The red anti-collision lamp of our UAV goes beside the top of the left fin, on the outboard face. It needs a seat there that also hides its lead.

Take as datum the point on the fin's mid-plane where the lead leaves, through a 4 mm hole. The fin's skin is about 10.5 outboard of it, gently curved, and the fin ends 17.7 above it. The lamp's flat foot is 8 wide and 32 long, with rounded ends, and lies along the flight direction. Its middle must come 4 aft of the datum, 19 outboard of the mid-plane, and just above the fin's end. The lead is 1.3 thick and enters the lamp from below.

The lamp weighs 7 g. The seat must shed rain, and its drag should stay small at 35 m/s. One per aircraft, 24 a year.

With a 7 g lamp the load is trifling; fit and airflow decide. The piece is laser-sintered in PA12, because its inner face has to match the fin's curve, and then painted.

The body is part of an upright ellipse, 40 long and 26 across, with its long axis along the flow. Its flat top lies 19.7 above the lead's hole, 2 above the fin's end, and takes the lamp's foot, whose two outboard corners overhang it by about 1. It reaches down past the hole, so the lead is never outside. The inner face is the fin's surface moved out by 0.15, the thickness of the glue.

Inside, a 4 mm way continues the fin's hole outward and meets an upright pocket of 6, through which the lead rises to the lamp. The pocket's middle is 19 outboard, as the lamp's is, so the foot, glued down, covers it with 1 to spare on each side. This keeps the rain out. A pocket of 7 with its middle 17 outboard would reach in to 13.5, but the foot only to 15, and a slit 1.5 wide would stay open in the top. The fin leans 8.5 degrees inboard, so the top would drain toward that slit, and the way below it leads on into the fin. A flange 2.5 thick and 72 long runs round the foot.

The model, in CadQuery:

```python
"""Lamp fairing, drawn in the left fin's frame: X aft, Y inboard, Z up along the fin from the boom's axis. The brief's datum lies at (1822, 0, 284)."""

import math
import cadquery as cq

BOND = 0.15  # glue line
BOOM_Z = 620
FIN_LEAN, STAB_Z, ELBOW_R = 8.5, 932, 16
FIN_TOP = (STAB_Z - BOOM_Z) / math.cos(math.radians(FIN_LEAN)) - ELBOW_R * math.tan(math.radians(45 - FIN_LEAN / 2))
STAB_FOIL = (1759, 1919, 21.6)  # leading edge, trailing edge, thickness
FIN_JOINT, FIN_FOIL = 28, (1628, 1887, 24)  # the fin is printed in two heights and bonded
TAIL_DUCT_X = (1745, 1822)


def foil_curve(z, le, te, thick, inset=0.0):
    """A symmetric NACA section from one side round the nose to the other."""
    def point(s):
        u = s * s
        half = 5 * thick * (0.2969 * math.sqrt(u) - 0.126 * u - 0.3516 * u ** 2 + 0.2843 * u ** 3 - 0.1015 * u ** 4) + 0.3 * u
        return cq.Vector(le + (te - le) * u, math.copysign(half, s), z)
    steps = [k / 8 - 1 for k in range(17)]
    ways = [(point(s + 1e-4) - point(s - 1e-4)).normalized() for s in steps]
    points = [point(s) + cq.Vector(w.y, -w.x, 0) * inset for s, w in zip(steps, ways)]
    return cq.Edge.makeSpline(points, parameters=steps)


def foil(*sizes, **more):
    curve = foil_curve(*sizes, **more)
    return cq.Wire.assembleEdges([curve, cq.Edge.makeLine(curve.endPoint(), curve.startPoint())])


def fin_row(z):
    f = (z - FIN_JOINT) / (FIN_TOP - FIN_JOINT)
    return (z, *(a + (b - a) * f for a, b in zip(FIN_FOIL, STAB_FOIL)))


def foil_loft(rows, **more):
    return cq.Solid.makeLoft([foil(*row, **more) for row in rows], True)


x, y = TAIL_DUCT_X[1] + 4, -12
foot = cq.Workplane("XY", origin=(x, y, 266)).ellipse(36, 21).extrude(2.5)
body = cq.Workplane("XY", origin=(x, y, 268)).ellipse(20, 13).extrude(FIN_TOP + 2 - 268)

fin = foil_loft([fin_row(260), fin_row(FIN_TOP + 6)], inset=-BOND)
inboard = cq.Workplane("XY", origin=(x, -5, 200)).box(100, 55, 200, centered=(True, False, False))

wire_hole = cq.Workplane("XZ", origin=(TAIL_DUCT_X[1], 0, 284)).circle(4 / 2).extrude(18)
pocket = cq.Workplane("XY", origin=(TAIL_DUCT_X[1], -19, 280)).circle(6 / 2).extrude(40)  # the lamp's foot covers the pocket

result = foot.union(body).cut(inboard).cut(fin).cut(wire_hole).cut(pocket)
```
